In three joints of a robot arm, four wires must be held so that their twist doesn't reach the plugs. They lie side by side at 3 mm spacing, 2.7, 2.7, 2.5 and 2.1 mm thick, on a flat anvil 11.5 mm wide and 5.5 mm high. This bar presses them against it. Beside the anvil, 1.5 mm behind its face, are shoulders out to 24 mm width, with holes for two 2.2 mm tapping screws 9.8 mm either side of the middle; their heads are 4.2 mm across and 1.8 mm high. In the tightest joint the anvil's face stands 39 mm from the centre of a round wall of 44 mm radius. With 600 arms a year that makes 1,800 bars.

Each wire has its own thickness, and a flat bar would grip only the thickest. So every wire gets its own groove, with a floor 0.2 mm closer to the anvil than the wire is thick. All four are squeezed alike. But the bar also fits upside down: then the 2.1 mm wire lies 0.4 mm loose, and a 2.7 mm wire is squeezed by 0.8 mm. So a dimple, 1 mm across and 0.5 mm deep, marks its upper end face behind the thinnest wire's groove. It must show on top, at the 2.1 mm wire, before the screws are turned.

The ears land on the clamp's shoulders, which sets that squeeze however hard the screws are turned. They are 2 mm thick, and pockets beside the grooves make room for the screw heads.

There are only 5 mm between anvil and wall. The bar stands 4.3 mm out at its middle, and its back is rounded to 34 mm radius. With a flat back, its corners would come within 0.1 mm of the wall.

It is printed in PA12 powder: the bar is tiny, the grooves cost nothing extra, and 1,800 a year don't call for a mould. Nylon is also kind to the wires' insulation. But such prints stray by about 0.2 mm, which is the whole squeeze, so a wire may lie loose. Each wire must therefore be pulled by hand once the clamp is closed; if one slides, a strip of 0.5 mm silicone tape goes on the anvil under all four.

The part in CadQuery (millimetres):

```python
"""Heavy clamp bar. A groove for each of the four wires; x = 0 is the anvil's face. Two screws draw its ears down on the clamp; its back follows the housing's wall."""

import cadquery as cq

CLAMP_HEIGHT = 5.5
CLAMP_WIDTH = 24
CLAMP_ANVIL = 11.5
BAR_WALL, BAR_BACK_R, BAR_EAR, BAR_EAR_OUT, BAR_SQUEEZE = 1.8, 34, 2, 0.5, 0.2  # BAR_SQUEEZE: a groove's floor is that much closer to the anvil than its wire is thick
BAR_SCREW = 2.2
BAR_SCREW_HEAD = (4.2, 1.8)
BAR_SCREW_Y = 9.8
BAR_MARK, BAR_MARK_DEPTH = 1, 0.5  # a dimple on top, behind the thinnest wire's groove: the bar also fits upside down
HEAVY_LEAD = 2.7, 2.7, 2.5, 2.1  # 2.5 mm2, four cores of 0.14 mm2, 1.5 mm2
TOOL_LEAD = 1.3, 1.3, 1.5, 1.3  # 0.5 mm2, the bus pair, 0.5 mm2


def lane(lead, k):
    """The four wires of a lead lie in a row."""
    return (2 if lead is TOOL_LEAD else 3) * (k - 1.5)


lead = HEAVY_LEAD

back, head = max(lead) - BAR_SQUEEZE + BAR_WALL, BAR_SCREW_HEAD[0] + 0.4
screws = [(side * BAR_SCREW_Y, 0) for side in (1, -1)]

bar = (
    cq.Workplane("XY")
    .moveTo(back - BAR_BACK_R, 0)
    .circle(BAR_BACK_R)
    .extrude(CLAMP_HEIGHT / 2, both=True)
    .intersect(
        cq.Workplane("XY", origin=(BAR_EAR_OUT - BAR_EAR, 0, 0))
        .box(2 * back, CLAMP_WIDTH, CLAMP_HEIGHT, centered=(False, True, True))
    )
    .cut(cq.Workplane("XY").box(2 * (min(lead) - 2 * BAR_SQUEEZE), CLAMP_ANVIL + 0.4, CLAMP_HEIGHT))
)

for k, wire in enumerate(lead):
    bar = bar.cut(
        cq.Workplane("XY")
        .moveTo(wire / 2 - BAR_SQUEEZE, -lane(lead, k))
        .circle(wire / 2)
        .extrude(CLAMP_HEIGHT / 2, both=True)
    )

ears = cq.Workplane("YZ", origin=(BAR_EAR_OUT, 0, 0)).pushPoints(screws)
bar = bar.cut(ears.rect(head, CLAMP_HEIGHT).extrude(back))
bar = bar.cut(ears.circle(BAR_SCREW / 2 + 0.1).extrude(-BAR_EAR))

mark = (min(lead) - BAR_SQUEEZE + BAR_MARK, -lane(lead, lead.index(min(lead))), CLAMP_HEIGHT / 2)
bar = bar.cut(cq.Workplane("XY", origin=mark).circle(BAR_MARK / 2).extrude(-BAR_MARK_DEPTH))

result = bar
```
